A 44 kg toroidal transformer is clamped in its steel case by an M12 bolt through its eye, which pulls on a dished steel plate. This part keeps plate and bolt apart, or they and the case could close a shorted turn round the core.

Heights are from the plate's outer face, flat to 64 mm across.

- Plate: 3 mm thick, with an 18 mm hole round the 12 mm bolt.
- Outside: a steel washer, 37 mm across with a 13 mm bore, pressed down by disc springs. Its underside may lie at most 2.8 mm up, to leave two threads past the locknut.
- Inside: cast resin begins 7.5 mm down, with a 16 mm bore. Stay clear; settling may bring it 0.5 mm closer.
- Clamp force: 2.5 kN, lasting; 4.3 kN in a 10 g shock. Other parts take side loads.
- Voltage: 1.3 V.
- Windings nearby: to 130 °C.
- 2000 a year.

The voltage is trivial, so the lasting clamp force in the heat decides the material. I choose glass-epoxy, G10, which creeps far less than an unfilled thermoplastic and so leaves the springs their travel. It is round throughout, so 2000 a year are turned from rod.

A 36 mm flange carries nearly the whole 37 mm washer. In the 10 g shock it bears on the plate with 4300 / (π/4 × (36² − 18²)) = 5.6 MPa, little for this laminate. The flange is 2 mm thick; 2.8 mm is allowed.

The neck is 17.8 mm across, for 0.1 mm of play a side in the plate, and its 12.5 mm bore leaves 0.25 mm a side round the bolt. Its 5 mm length lines the 3 mm plate and stands 2 mm beyond, so the hole's edge can't reach the bolt. That leaves 2.5 mm to the resin, or 2 mm after settling. A 0.5 mm chamfer leads the neck into the hole.

CAD program (CadQuery, mm):

```python
"""Insulating bush. Keeps the dish off the bolt; the flange's underside lies on z = 0."""

import cadquery as cq

BUSH_FLANGE = (36, 2)
BUSH_NECK = (17.8, 5)
BUSH_BORE = 12.5
BUSH_CHAMFER = 0.5

bush = (
    cq.Workplane("XY")
    .circle(BUSH_FLANGE[0] / 2)
    .extrude(BUSH_FLANGE[1])
    .faces("<Z")
    .workplane()
    .circle(BUSH_NECK[0] / 2)
    .extrude(BUSH_NECK[1])
    .faces("<Z")
    .edges()
    .chamfer(BUSH_CHAMFER)
    .faces(">Z")
    .workplane()
    .hole(BUSH_BORE)
)

result = bush
```
